When a tool turns at the end of its arm, this part swings round with it and meets a fixed stop. It stands on a flat lever, 15 mm thick and 20 mm wide, whose top face is the datum. The lever has an M10 thread right through it, 108 mm from the turning axis. The stop is the edge of a 3 mm plate, from 59 to 62 mm above the datum; a second plate starts at 78 mm and should not be touched. A fixed brake disc of 91 mm radius lies between, 26 to 30 mm up. Hands on the tool press the post against the stop with 0.43 kN. It works indoors, and 40 are wanted each year.

The stop is 60 mm up, so the push tilts the post with 26 N m, and the foot matters most. I turn the post from C45 with a 15 mm foot that seats flat on the 20 mm lever. The foot's edge takes the tilt and the thread only pulls: 26 N m on 7.5 mm is 3.5 kN, or 75 MPa in the 7.7 mm groove under the shoulder. That groove lets the shoulder seat fully. The foot itself bends with 79 MPa.

The foot stays down only if the thread is tightened to more than those 3.5 kN, so the post goes in with 15 N m. That gives about 7.5 kN, or 160 MPa in the groove, which C45 bears. On a post that is round all over a spanner would find no hold, so this one has two flats, 17 mm across, from 14 to 24 mm above the lever.

Above 14 mm the post is 21 mm thick, except across the flats. It passes the brake disc with 6.5 mm to spare. Its top at 72 mm overlaps the stop plate by 10 mm and stays 6 mm under the second one.

Thread and groove together are 15 mm long and end flush with the lever's underside. Zinc plating is enough indoors.

The part in FreeCAD (millimetres):

```python
"""Stop post."""

import FreeCAD as App
import Part
from FreeCAD import Vector

LEVER_T = 15
LEVER_POST_D = 21
POST_FLATS, POST_FLATS_H = 17, 10  # across the flats, and their height


def half_section(*corners):
    """The half section of a turned piece through the corners (diameter, z); a third number is that corner's chamfer."""
    points = [Vector(c[0] / 2, 0, c[1]) for c in corners]
    outline = []
    for i, (c, p) in enumerate(zip(corners, points)):
        if len(c) == 3:
            for neighbour in (points[i - 1], points[(i + 1) % len(points)]):
                outline.append(p + (neighbour - p).normalize() * c[2])
        else:
            outline.append(p)
    return Part.Face(Part.makePolygon(outline + outline[:1]))


# M10 into the lever
part = half_section((0, -LEVER_T), (10, -LEVER_T, 1), (10, -3.5), (7.7, -3.5), (7.7, 0), (15, 0), (15, 14), (LEVER_POST_D, 14, 0.5), (LEVER_POST_D, 72, 1), (0, 72)).revolve(Vector(0, 0, 0), Vector(0, 0, 1), 360)
for s in (-1, 1):  # flats for the spanner that tightens it with 15 N m
    x = s * (POST_FLATS / 2 + 5)
    part = part.cut(Part.makeBox(10, LEVER_POST_D + 2, POST_FLATS_H, Vector(x - 5, -(LEVER_POST_D + 2) / 2, 14)))

result = part
Part.show(result)
```
